The front panel of a motorised drawer has to give way when something is caught behind it. This part carries the panel and floats on the tray's upright front face. Datum: the centre of the floating pins on that face.

The face is flat for x = ±71.5 and z = −27.5 to 24. Four shoulder screws of 4 mm diameter stand on it at z = 0. Those at x = ±42 are 10 mm long and carry springs, 6 mm across, that press the part back with 3.4 N each. Those at x = ±58 are 5 mm long, and their heads must stop it after 3.5 mm of travel. It may lift at one side only.

The panel reaches from z = −37.5 to 27.5 and has bosses for 2.9 mm screws at x = ±58, z = ±14. The heads of these screws, 5.5 mm across, lie behind this part, in 8 mm holes through the tray's face. Two trip switches on the panel's board, 12.8 × 5.8 mm, are centred at x = ±22, z = 0. Their levers must feel the tray through this part.

The motor can pull with 26 N. Indoor use, ethanol wipes, 1,500 a year.

The 5 mm pins and the 3.5 mm of travel fix the thickness at 1.5 mm. A flat stainless blank, laser-cut and tumbled, needs no paint, which would eat into the play on the pins.

That play is 0.3 mm, in 4.3 mm holes. When the left or right side lifts fully, the plate turns on its far edge and tilts by 3.5 / 126, or 1.6°. When only the top or bottom lifts, it turns on an edge 23 mm from the pins, by up to 3.5 / 23, or 8.7°. A hole then leaves 4.3 × cos 8.7° − 1.5 × sin 8.7° = 4.02 mm for a 4 mm pin. Laser cutting holds only about ±0.1 mm, so a hole cut small jams on its pin. The four pin holes must grow to 4.5 mm, which leaves 4.5 × cos 8.7° − 1.5 × sin 8.7° = 4.22 mm.

In the worst case something is caught near one end of the panel's lower edge, 37.5 mm below the pins. The plate then levers on its upper edge, 23 mm above them, and one stop screw takes 26 × 60.5 / 23 = 68 N. It sits midway between two panel screws 28 mm apart, of which the lower pulls with 26 / 2 + 26 × 37.5 / 28 = 47.8 N. The bending moment is 47.8 × 14 = 669 N mm. Between window and edge 36 mm remain, less two holes of 4.3 mm: 669 / (27.4 × 1.5² / 6) = 65 MPa. Stainless 304 yields at about 205 MPa.

A window of 64 × 10 mm lets both switch levers through to the tray, with 2.1 mm above and below the switch bodies. The outline, 136 × 46 mm, lies wholly on the tray's flat face, so the plate seats squarely when the springs push it home.

The model, in CadQuery:

```python
"""Front plate. It carries the drawer front. Springs hold it on the tray; whatever is caught behind the front lifts it off, and frees a trip switch.

X is the brief's x, and Y is its z plus 134. The back, which lies on the tray, is at Z = 0."""

import cadquery as cq

KEY_BOARD = (64, 28)
FRONT_PLATE = (136, 46, 1.5)
FLOAT_Z = 134
FLOAT_PIN = 4
FRONT_SCREWS = [(x, FLOAT_Z + z) for x in (58, -58) for z in (-14, 14)]
FLOAT_GUIDES, FLOAT_STOPS = ([(s * x, FLOAT_Z) for s in (1, -1)] for x in (42, 58))

width, height, t = FRONT_PLATE
plate = (
    cq.Workplane("XY")
    .center(0, FLOAT_Z)
    .rect(width, height)
    .extrude(t)
    .edges("|Z")
    .fillet(3)
)
window = (
    cq.Workplane("XY")
    .center(0, FLOAT_Z)
    .rect(KEY_BOARD[0], 10)
    .extrude(t)
    .edges("|Z")
    .fillet(2)
)
plate = plate.cut(window)

guide_holes = (
    cq.Workplane("XY")
    .pushPoints(FLOAT_GUIDES + FLOAT_STOPS)
    .circle((FLOAT_PIN + 0.3) / 2)
    .extrude(t)
)
screw_holes = cq.Workplane("XY").pushPoints(FRONT_SCREWS).circle(3.4 / 2).extrude(t)

result = plate.cut(guide_holes).cut(screw_holes)
```
